- The outer half of a toy robot's right shoe. It encloses a finished wheel drive and carries one end of the heel roller.
- Datum, in mm: x = 0 at the shoe's seam (outward positive), y forward, z = 0 at the floor.
- The drive's case has its flank at x 9. Two pegs, 3.0 in diameter and 2.5 long, stand on it at y -26, z 12 and y -1, z 17.
- Drive wheel: 22 across, on an axle at y 16.5, z 11, outer face at x 13.3.
- Leg links join the case at y 4 and y -14, z 30, between lugs that reach x 12, and swing ±10 degrees.
- Heel roller: 10 across, 4.4 over its hub, at y -42.5, z 5. It runs on a fixed 2 x 16 shaft, centred on the seam, that this half must grip by its outer end, which is knurled over 3.2.
- The inner half has wells for 2.3 mm screws at y -44.3, z 17.7 and y 32.6, z 9.
- The shoe may be 100 long, and clears the floor by at least 1.
- 100,000 a year; falls from 0.8 m.

Black ABS, moulded along x with a 1.8 mm wall and a 1.5 mm sole, makes a shoe that scuffs without showing it.

The shoe takes its place from the drive. Two hollow bosses reach the case's flank and fit over its pegs with 0.1 to 0.15 mm of play, so wheels and openings stay in line. Two more bosses at heel and toe take the screws, at the ends, where the seam would gape first.

The roller's shaft is pressed into a boss with a 1.97 mm hole, 5.5 mm deep, and stops on its floor. That leaves the roller 0.3 mm at each end of its hub. The other half only supports the free end, so closing the shoe needs no force.

The sole lies 1.5 mm above the floor. Openings let the wheel and roller through, and another at the top lets the links swing and clears their lugs by 0.6 mm sideways. The deeper ones have edges that lean by 3 degrees, since cavity and core meet there. A lip on the upper seam enters the inner half. Side grooves, rib and sill are styling.

The part in build123d (millimetres):

```python
"""Right foot outer."""

import math
from bisect import bisect
from functools import cache
from itertools import accumulate
from build123d import *

def box(u0, u1, v0, v1):
    return [(u0, v0), (u1, v0), (u1, v1), (u0, v1)]


WALL = 1.8
DRAFT, BOSS_DRAFT, PIN_DRAFT, RIB_DRAFT = 1.5, 1, 0.7, 0.6
SHUT_OFF = 3  # the lean of a deep window's edge, where the mould's halves shut on each other
CORNER_R = 0.9
INNER, OUTER = -1, 1
SOLE_Z, SOLE_T = 1.5, 1.5
SHOE = [(-53.3, -2, 8, 17, 17, 2.3), (-52.3, -5, 11, 20, 20, 2.4), (-50.5, -9.8, 15.8, 21.7, 21.7, 2.6), (-47, -15.3, 21.3, 22.6, 22.6, 2.7), (-42, -19.3, 25.3, 22.6, 22.6, 2.6), (-35, -21, 27, 21.8, 21.8, 2.3),
        (-25, -21, 27, 21.3, 21.3, 2.2), (8, -19, 25, 21.4, 21.4, 2.2), (20, -16, 22, 20.3, 20.3, 2.2), (28, -14, 20, 17.7, 17.7, 2.3), (34, -11.5, 17.5, 14, 14, 2.4), (38, -5, 11, 10, 10, 2.5)]
INSTEP = [(-40, -15, 21, 12, 12, 4), (-36, -21.4, 27.4, 15.5, 15.5, 3.3), (-31.2, -25.2, 31.2, 16.8, 16.8, 3.4), (-26.5, -29, 35, 17.4, 17.4, 3.7), (-20, -31.3, 37.3, 17.6, 17.6, 4), (4, -31.8, 37.8, 17.4, 17.4, 4), (13, -31.4, 37.4, 16.9, 16.9, 3.8),
          (20, -28, 34, 16.8, 16.8, 4), (26, -24, 30, 16.7, 16.7, 4.3), (31.3, -16.8, 22.8, 15.5, 15.5, 4.3), (33.5, -8, 14, 9.5, 9.5, 3.5)]
FOOT_SIDE = {0: [(-53, 2.3), (-52.2, SOLE_Z), (36.2, SOLE_Z), (37, 2.3), (37, 42), (-53, 42)], 19: [(-52.6, 2.5), (-51.8, 1.7), (35.7, 1.7), (36.5, 2.5), (36.5, 41), (-52.6, 41)],
             25: [(-52, 3.4), (-51.2, 2.6), (34.2, 2.6), (35, 3.4), (35, 40), (-52, 40)]}
HEEL_GROOVES = [[(-51.7, 16.9), (-47.7, 14.6), (-44.7, 10.5), (-43, 5.5)], [(-48, 22.4), (-43.7, 19), (-39.7, 13.5), (-37, 11), (-24, 11.5), (-6, 9)], [(-42.6, 26.3), (-38.8, 22), (-34.5, 16.5), (-26, 15.5), (-16, 13.3), (-6, 12.5)]]
FOOT_RIB = (0.5, [(-11, 4), (-19, 9.4)], 1.4)  # height, line, width
INSTEP_WINDOW_Z, INSTEP_WINDOW_HALF = 30.1, 8.2
FOOT_TAB = [(-14, 2.2), (-8, 2.2), (-8, 5), (-13, 5.2), (-14, 4.9)]
SILL, SILL_Z = [(20, -43), (22, -43), (23, -10), (22.3, 8), (20.3, 16), (20, 16)], (2.7, 4.4)
PILOT_D = 1.8
CLEAR_D = 2.5
WELL_D = 5
FLOOR = 1.6
BOSS_D = 4.6
WELL_BOSS_D = 7.4
FOOT_SCREWS = [((-44.3, 17.7), 4.5), ((32.6, 9), 3.4)]
LAND = 0.5
HEEL_LAND = (140, 12.2)
LIP, LIP_HEIGHT, LIP_PLAY = (1.1, 1.7), 1.2, 0.1
FRONT_Y = 4
REAR_Y = -14
SHAFT_LENGTH = 16
KNURL_PRESS = 1.97
SHAFT_SEAT = 2.06
AXLE_AT = (16.5, 11)
CASE_HALF = 9
CASE_PEGS = [(-26, 12), (-1, 17)]
CASE_PEG_D = 3
WHEEL_X = (9.3, 13.3)
ROLLER_AT = (-42.5, 5)
ROLLER_W = 3.4
FOOTWISE = Plane.YZ  # rows along y, across z, halves along x


def flipped(outline):
    return [(-x, z) for x, z in reversed(outline)]


def spread(rows, count):
    """Rows at even steps, on curves that pass through the given ones and never overshoot them."""
    steps = [math.hypot(b[0] - a[0], max(abs(v - u) for u, v in zip(a[1:5], b[1:5]))) for a, b in zip(rows, rows[1:])]
    rates = [[(v - u) / h for u, v in zip(a, b)] for a, b, h in zip(rows, rows[1:], steps)]
    slopes = [rates[0], *([2 * p * q / (p + q) if p * q > 0 else 0 for p, q in zip(a, b)] for a, b in zip(rates, rates[1:])), rates[-1]]
    run, out = [0, *accumulate(steps)], []
    for i in range(count):
        k = min(bisect(run, s := i * run[-1] / (count - 1)), len(steps)) - 1
        t, h = (s - run[k]) / steps[k], steps[k]
        out.append([(1 + 2 * t) * (1 - t) ** 2 * a + t * (1 - t) ** 2 * h * p + t * t * (3 - 2 * t) * b + t * t * (t - 1) * h * q for a, b, p, q in zip(rows[k], rows[k + 1], slopes[k], slopes[k + 1])])
    return out


def grown(rows, grow):
    """Rows of the body that lies that far outside (or, if negative, inside) the given one."""
    fine = spread(rows, 200)
    along, first, last = [r[0] for r in fine], fine[0][0], fine[-1][0]

    def row_at(s):
        k = min(max(bisect(along, s), 1), len(fine) - 1)
        return [a + (b - a) * (s - along[k - 1]) / (along[k] - along[k - 1]) for a, b in zip(fine[k - 1], fine[k])]

    out, pick = [], max if grow > 0 else min
    for r in fine[::3] + fine[-1:]:
        s = first - grow + (r[0] - first) * (last - first + 2 * grow) / (last - first)
        near = [(row_at(s + grow * math.sin(t)), grow * math.cos(t)) for t in (math.radians(a) for a in range(-90, 91, 3)) if first - 1e-6 <= s + grow * math.sin(t) <= last + 1e-6]
        low, high, *depths = (pick(way * row[i] + step for row, step in near) for i, way in ((1, -1), (2, 1), (3, 1), (4, 1)))
        spare = max(0.8 - low - high, 0) / 2
        out.append((s, -low - spare, high + spare, *(max(d, 0.4) for d in depths), r[5]))
    return out


def arch(s, low, high, depth, power, slope, base):
    """Half a section: from high to low across the parting, leaning in by the draft. Power 2 is an ellipse, 4 nearly square."""
    middle, half = (low + high) / 2, (high - low) / 2
    lean = min(slope * abs(depth), 0.6 * half)
    turns = [k * math.pi / 200 for k in range(201)]
    rise = [math.sin(t) ** (2 / power) if 0 < k < 200 else 0 for k, t in enumerate(turns)]
    fine = [(s, middle + (half - lean * r) * math.copysign(abs(math.cos(t)) ** (2 / power), math.cos(t)), base + (depth - base) * r) for t, r in zip(turns, rise)]
    run = [0, *accumulate(map(math.dist, fine, fine[1:]))]
    spots = [(bisect(run, d := run[-1] * k / 16) - 1, d) for k in range(1, 16)]
    points = [fine[0], *(tuple(a + (b - a) * (d - run[i]) / (run[i + 1] - run[i]) for a, b in zip(fine[i], fine[i + 1])) for i, d in spots), fine[-1]]
    ways = [Vector(0, -lean, way * depth).normalized() * (run[-1] / 16) for way in (1, -1)]
    return Edge.make_spline(points, ways, parameters=list(range(17)), scale=False)


def with_planes(lofted):
    """The lofted solid, with true planes for those of its faces that are flat."""
    return Solid(Shell([Face(face.outer_wire()) if face.is_planar else face for face in lofted.faces()]))


def body(rows, side, at, grow=0.0, past=0.0):
    """The half of a smooth solid on that side of its parting (0: both halves), grown or shrunk all round. A room reaches past the parting."""
    rows = grown(rows, grow) if grow else rows
    rows = spread(rows, 22 if rows[-1][0] - rows[0][0] < 65 else 36)
    facing, wires = 1 if sum(at.z_dir) > 0 else -1, []
    for k, (s, low, high, minus, plus, power) in enumerate(rows):
        a, b = rows[max(k - 1, 0)], rows[min(k + 1, len(rows) - 1)]
        slope = math.tan(math.radians(2)) * min(math.hypot(1, max(abs(b[1] - a[1]), abs(b[2] - a[2])) / (b[0] - a[0])), 4)
        edges = [arch(s, low, high, way * facing * (plus if way > 0 else minus), power, slope, -way * facing * past) for way in ((side,) if side else (1, -1))]
        wires.append(at * Wire(edges + [Edge.make_line(edges[0] @ 1, edges[0] @ 0)] * bool(side)))
    return with_planes(Solid.make_loft(wires))


def inset(outline, by):
    """The outline with each side moved inward."""
    turn = math.copysign(1, sum(a[0] * b[1] - a[1] * b[0] for a, b in zip(outline, outline[1:] + outline[:1])))
    out = []
    for a, b, c in zip(outline[-1:] + outline, outline, outline[1:] + outline[:1]):
        m, n = (Vector(p[1] - q[1], q[0] - p[0]).normalized() * turn for p, q in ((a, b), (b, c)))
        step = (m + n) * (by / (1 + m.dot(n)))
        out.append((b[0] + step.X, b[1] + step.Y))
    return out


def stepped(levels, axis, radius=0.0):
    """A block through outlines at several levels along an axis: {level: outline}. The outlines are (y, z), (x, z) or (x, y)."""
    wires = []
    for level, outline in levels.items():
        face = Face(Wire.make_polygon([(*p[:"xyz".index(axis)], level, *p["xyz".index(axis):]) for p in outline]))
        wires.append((face.fillet_2d(radius, face.vertices()) if radius else face).outer_wire())
    return Solid.make_loft(wires, ruled=True)


def drafted(outline, axis, root, tip, angle=RIB_DRAFT, true_at=None, radius=0.0):
    """A block that narrows by the draft from root to tip; the outline is its true size at the root, or at the level named."""
    rate = math.tan(math.radians(angle)) * math.copysign(1, tip - root)
    return with_planes(stepped({level: inset(outline, rate * (level - (root if true_at is None else true_at))) for level in (root, tip)}, axis, radius))


def ring(centre, r, count, start=0):
    return [(centre[0] + r * math.cos(math.radians(start + 360 * k / count)), centre[1] + r * math.sin(math.radians(start + 360 * k / count))) for k in range(count)]


def post(at, axis, root, tip, d, angle=BOSS_DRAFT):
    """A round boss or core pin, d across at its tip and wider by the draft at its root."""
    k = "xyz".index(axis)
    plane = Plane((*at[:k], root, *at[k:]), z_dir=[math.copysign(i == k, tip - root) for i in range(3)])
    if not angle:
        return Solid.make_cylinder(d / 2, abs(tip - root), plane)
    return Solid.make_cone(d / 2 + abs(tip - root) * math.tan(math.radians(angle)), d / 2, abs(tip - root), plane)


def cored(at, axis, mouth, floor, d):
    """A cored hole, d across at its mouth and narrower by the draft at its floor."""
    return post(at, axis, floor, mouth, d, -PIN_DRAFT)


def lead_in(at, axis, mouth, way, d, size=0.3):
    """The chamfer at the mouth of a hole that runs that way along the axis."""
    return post(at, axis, mouth - way * 0.1, mouth + way * (size + 0.05), d - 0.1, 45)


def joined(shapes):
    return shapes[0].fuse(*shapes[1:])


def rounded(room, mouth, radius):
    """A room with all its corners rounded but those of its mouth, the face that lies farthest that way."""
    rim = room.faces().sort_by(Axis((0, 0, 0), mouth))[-1].edges()
    return room.fillet(radius, [edge for edge in room.edges() if edge not in rim])


def shoe(side):
    """The bodies that a foot is made of."""
    block = stepped({side * (depth or -3): outline for depth, outline in FOOT_SIDE.items()}, "x")
    return [body(rows, side, FOOTWISE) & block for rows in (SHOE, INSTEP)]


def shoe_room(side):
    """The hollow of a foot's half, with a radius where sole, heel and toe meet its side."""
    (heel, _), (_, sole), _, (toe, _), (_, top), _ = FOOT_SIDE[0]
    block = lambda wall: drafted(inset(box(heel, toe, sole, top), wall), "x", -3 * side, 25 * side, true_at=-3 * side, radius=1.5)
    return rounded(body(SHOE, side, FOOTWISE, -WALL, 1) & block(SOLE_T), (-side, 0, 0), CORNER_R) + (body(INSTEP, side, FOOTWISE, -WALL, 1) & block(SOLE_T + 1))


def strip(line, width):
    """The outline of a groove along a line of points."""
    ahead = [(Vector(b) - Vector(a)).normalized() for a, b in zip(line[:1] + line, line[1:] + line[-1:])]
    return [(p[0] - way * t.Y * width / 2, p[1] + way * t.X * width / 2) for way in (1, -1) for p, t in list(zip(line, ahead))[::way]]


@cache
def foot_skin(side):
    with BuildPart() as skin:
        add(joined(shoe(side)))
        floor = body(SHOE, side, FOOTWISE, -0.4, 1)
        add([drafted(strip(line, 0.4), "x", 26 * side, -0.5 * side, true_at=0) - floor for line in HEEL_GROOVES], mode=Mode.SUBTRACT)
        height, line, width = FOOT_RIB
        add(body(SHOE, side, FOOTWISE, height) & drafted(strip(line, width), "x", 18 * side, 25 * side, DRAFT, true_at=21 * side))
        add(drafted(FOOT_TAB, "x", 20.3 * side, 23.8 * side, DRAFT))
        add(drafted(box(-45, 18, *SILL_Z), "x", 19.5 * side, 24 * side, DRAFT) & drafted(SILL if side > 0 else flipped(SILL), "z", 0, 6, 0))
    return skin.part


def well_boss(at, axis, side, seat, floor=FLOOR):
    return post(at, axis, 34 * side, (seat - floor) * side, WELL_BOSS_D)


def clear_hole(at, axis, side, seat):
    return post(at, axis, -side, (seat + 0.5) * side, CLEAR_D, PIN_DRAFT)


def well(at, axis, side, seat):
    return post(at, axis, 40 * side, seat * side, WELL_D) + clear_hole(at, axis, side, seat)


def well_land(at, axis, side, toward, level):
    """Where a well leaves the skin at a slant, its lip ends in a flat land and not in a feather edge."""
    return post(ring(at, LAND, 1, toward)[0], axis, 40 * side, level * side, WELL_D + 0.1)


def boss(at, axis, side, tip, d=BOSS_D, hole=PILOT_D, root=34):
    """A hollow boss that stands on the wall; its tip lies that far from the parting, or past it if negative."""
    return post(at, axis, root * side, tip * side, d) - cored(at, axis, (tip - 1) * side, (root + 1) * side, hole + 0.06)


def lip(rows, at, edge, start, end, side, groove=False):
    """A stretch of the seam's lip along the low (1) or high (2) edge of a body, or the groove that takes it; both lie on that side of the parting."""
    play, curves = LIP_PLAY * groove, []
    for depth in (LIP[0] - play, LIP[1] + 6 * play):
        fine = [r for r in spread(grown(rows, -depth), 640) if start - 6 * play <= r[0] <= end + 6 * play]
        curves.append(Edge.make_spline([at.from_local_coords((r[0], r[edge])) for r in (fine[round(k * (len(fine) - 1) / 12)] for k in range(13))]))
    a, b = curves
    face, way = Face(Wire([a, Edge.make_line(a @ 1, b @ 1), b, Edge.make_line(b @ 0, a @ 0)])), at.z_dir * sum(at.z_dir) * side
    return Solid.extrude(face.translate(way * -5 * play), way * (LIP_HEIGHT + 7 * play))


def foot_windows(side):
    """Openings for the links, the drive wheels and the heel roller."""
    cut = lambda outline, reach, angle=SHUT_OFF: drafted(outline, "x", -3 * side, reach * side, angle, true_at=reach * side)
    return [cut(box(REAR_Y - 5, FRONT_Y + 5, 29, 44), 12.6), cut(box(-34, REAR_Y, INSTEP_WINDOW_Z, 43), INSTEP_WINDOW_HALF),
            cut(box(AXLE_AT[0] - 9, AXLE_AT[0] + 9, -3, 4.5), WHEEL_X[1] + 0.6), cut(box(ROLLER_AT[0] - 5.3, ROLLER_AT[0] + 5.3, -3, 3.6), ROLLER_W / 2 + 0.9, 1)]


def shaft_hole(at, mouth, pressed):
    """A fixed shaft's hole, with its lead-in: the shaft is pressed onto the floor of one, and its far end enters the other."""
    side, d = math.copysign(1, mouth), KNURL_PRESS if pressed else SHAFT_SEAT
    return [post(at, "x", mouth - 0.1 * side, side * (SHAFT_LENGTH / 2 + 0.15 * (not pressed)), d, 0), lead_in(at, "x", mouth, side, d)]


def foot_lips(groove):
    return [lip(SHOE, FOOTWISE, 2, -42, -37.5, INNER, groove), lip(INSTEP, FOOTWISE, 2, 11, 26, INNER, groove)]


@cache
def foot_half(side):
    """The inner or outer half of the right foot, about its seam. The roller's shaft is pressed into the outer half."""
    roller = side * (ROLLER_W / 2 + 0.8)
    with BuildPart() as room:
        add(shoe_room(side))
        add([*(well_boss(at, "x", side, seat, seat + 2) if side == INNER else boss(at, "x", side, -2) for at, seat in FOOT_SCREWS),
             *(boss(at, "x", side, CASE_HALF + 0.05, 5.4, CASE_PEG_D + 0.12) for at in CASE_PEGS), post(ROLLER_AT, "x", 25 * side, roller, 4.3)], mode=Mode.SUBTRACT)
        if side == OUTER:
            (y, z), _ = FOOT_SCREWS[1]
            add(drafted(box(y + 1.4, y + 5, z - 1.2, z + 1.2), "x", 20, -2, true_at=0), mode=Mode.SUBTRACT)
    with BuildPart() as shell:
        add(foot_skin(side))
        add(room.part, mode=Mode.SUBTRACT)
        add([*foot_windows(side), *shaft_hole(ROLLER_AT, roller, side == OUTER)], mode=Mode.SUBTRACT)
        if side == INNER:
            add([*foot_lips(True), *(well(at, "x", side, seat) for at, seat in FOOT_SCREWS), well_land(FOOT_SCREWS[0][0], "x", side, *HEEL_LAND)], mode=Mode.SUBTRACT)
        else:
            add(foot_lips(False))
    return shell.part


result = foot_half(OUTER)
```
